In a battery strapping tool, four planet gears on fixed axes drive the feed wheel from inside. This part carries them and joins the wheel to the gearbox. Sizes run from its front face, on the wheel's axis.
- Planets: module 1, 16 teeth, 17.6 mm long, on 5.98 mm pins at radius 18, at 45°, 135°, 225° and 315°. The pins reach 24 mm in; the front cover holds their other ends.
- They mesh with a 20-tooth sun, which runs through the whole part, and with the wheel's ring gear outside.
- Wheel bearing: bore 45 mm, at 19 to 26 mm, stopped toward the rear.
- Front cover: four M5 screws at radius 18, at 0°, 90°, 180° and 270°, entering 9.5 mm.
- Gear housing: 48 mm bore, at 27 to 37 mm, with four radial 5 mm dowels at 32 mm, at 0°, 90°, 180° and 270°, reaching to radius 15.
- Loads: 6.9 kN on each planet pin, 10.7 kN on the bearing.
- 1,000 a year.

The planets must touch both the sun and the ring gear, so their pockets have to open inward and outward. I turn the body from 42CrMo4 and mill four 19 mm pockets, 18 mm deep, which clear the planets' 18 mm tips by 0.5 mm all round. What remains between them is four posts, 6.5 mm wide at the narrowest, and these take the cover's M5 threads, 11 mm deep.

Each pin sits 6 mm deep in a 6 mm hole behind its pocket. With half of the load there, that is 3,450 / (6 × 6) = 96 MPa, which this steel bears easily. Pockets, pin holes and threads are milled in one set-up, so that the planets share the load.

The 45 mm seat ends at a shoulder of 48.05 mm, which stops the bearing and is also the press-fit spigot for the housing. The 22.4 mm centre hole clears the sun by 0.2 mm all round. The dowel holes are reamed to 4.98 mm, to grip.

The part in CadQuery (millimetres):

```python
"""Gear nose."""

from math import cos, radians, sin
import cadquery as cq


def polar(r, angle):
    return r * cos(radians(angle)), r * sin(radians(angle))


def ring_of(count, r, start=0):
    return [polar(r, start + 360 * k / count) for k in range(count)]


PITCH = {3: 0.5, 4: 0.7, 5: 0.8, 6: 1, 8: 1.25}
TIGHT = 0.025
PRESS = 0.02
COVER_SCREWS = ring_of(4, 18)
WHEEL_W = 33
WHEEL_BEARING = (45, 58, 7)
SUN = 20
PLANET = 16
PLANETS = ring_of(4, (SUN + PLANET) / 2, 45)
NOSE_POSTS = 18
NOSE_L = 37
GEARBOX_D, SPIGOT_D, SPIGOT_L = 54, 48, 10
DOWELS = {"Gearbox dowel": (5, 12)}


def holes(places, d, start, end):
    return (
        cq.Workplane("XY", origin=(0, 0, start))
        .pushPoints(places)
        .circle(d / 2)
        .extrude(end - start)
    )


def tapped(places, m, start, end):
    """Blind threads, drilled three pitches deeper."""
    return holes(places, m, start, end).union(
        holes(places, m - PITCH[m], start, end + 3 * PITCH[m])
    )


def turned(steps, edge):
    """A stepped round along z, with a chamfer at each end."""
    points, z = [], 0
    for d, length in steps:
        points += [(d / 2, z), (d / 2, z + length)]
        z += length
    a, b = points[0][0], points[-1][0]
    points = [(a - edge, 0), (a, edge), *points[1:-1], (b, z - edge), (b - edge, z)]
    return (
        cq.Workplane("XZ")
        .polyline([(0, 0), *points, (0, z)])
        .close()
        .revolve(360, (0, 0, 0), (0, 1, 0))
    )


def dowel_holes(z, d):
    """Four radial holes, for the dowels that pin the gear housing to a spigot."""
    depth = DOWELS["Gearbox dowel"][1] + 0.7
    hole = cq.Workplane("YZ", origin=(GEARBOX_D / 2 - depth, 0, z)).circle(d / 2).extrude(depth)
    return [hole.rotate((0, 0, 0), (0, 0, 1), angle) for angle in (0, 90, 180, 270)]


NOSE_STEPS = [(WHEEL_BEARING[0], WHEEL_W - WHEEL_BEARING[2]), (SPIGOT_D + 2 * TIGHT, NOSE_L - WHEEL_W + WHEEL_BEARING[2])]

part = (
    turned(NOSE_STEPS, edge=0.5)
    .cut(holes([(0, 0)], SUN + 2.4, 0, NOSE_L))
    .cut(holes(PLANETS, PLANET + 3, 0, NOSE_POSTS))
    .cut(holes(PLANETS, 6, NOSE_POSTS, NOSE_POSTS + 7))
    .cut(tapped(COVER_SCREWS, 5, 0, 11))
)
for hole in dowel_holes(NOSE_L - SPIGOT_L / 2, 5 - PRESS):
    part = part.cut(hole)

result = part
```
